Our sprayer stands on four screw legs when it is off the machine. Each leg is a tube with a spindle inside, turned by a hand crank on top. Design the piece that closes the tube's top and takes the spindle's thrust.

Measure from the tube's end face. The tube is 32 mm outside and 28 inside. The spindle passes out through your piece with a 14 mm journal. Below that it has a 23 mm collar, whose upper face is to bear 4 mm inside the tube. The crank's arm sweeps round above, with its underside 5 mm outside the end face.

The empty sprayer weighs 144 kg. On uneven ground two legs may carry it all, which is 0.7 kN up through the collar.

The crank is turned by hand a few times a season, often after standing in the rain. 1,200 a year.

One turned ring can be lid, bearing and thrust washer at once. Loads and speeds are low enough for plain steel on steel, so it is S235 without a bush.

The flange is 32 mm in diameter, flush with the tube, and 4 mm thick. That leaves 1 mm under the crank. When the leg is lifted, the spindle drops by this much and the crank rests on the cap, so nothing else need hold the spindle up.

A 27.8 mm spigot centres the ring in the tube. It is 4 mm long, which puts its end face just where the collar bears. The contact ring between 14.2 and 23 mm has 257 mm², so 0.7 kN presses with 2.7 MPa.

The bore is 14.2 mm, loose enough for the journal to turn after plating and with some dirt in it. The cap is welded to the tube, which takes the upward thrust, and is zinc-plated with the leg.

The part in build123d (millimetres):

```python
"""Leg cap, drawn upside down: z = 0 is the tube's end face, and +z runs down into the tube."""

from build123d import *

LEG_D = 32
LEG_WALL = 2


def outline(points, radius=0):
    with BuildSketch(mode=Mode.PRIVATE) as sketch:
        anticlockwise = sum(a[0] * b[1] - a[1] * b[0] for a, b in zip(points, points[1:] + points[:1])) > 0
        Polygon(*(points if anticlockwise else points[::-1]), align=None)
        if radius:
            fillet(sketch.vertices(), radius)
    return sketch.sketch


def turned(profile, mode=Mode.ADD):
    """Revolves a profile of (radius, z) about Z."""
    revolve(Plane.XZ * outline(profile), Axis.Z, mode=mode)


JOURNAL_D, CAP_T = 14, 4

r, spigot = JOURNAL_D / 2 + 0.1, LEG_D / 2 - LEG_WALL - 0.1
with BuildPart() as cap:
    turned([(r, -CAP_T), (LEG_D / 2 - 1, -CAP_T), (LEG_D / 2, 1 - CAP_T), (LEG_D / 2, 0), (spigot, 0), (spigot, CAP_T - 0.5), (spigot - 0.5, CAP_T), (r, CAP_T)])

result = cap.part
```
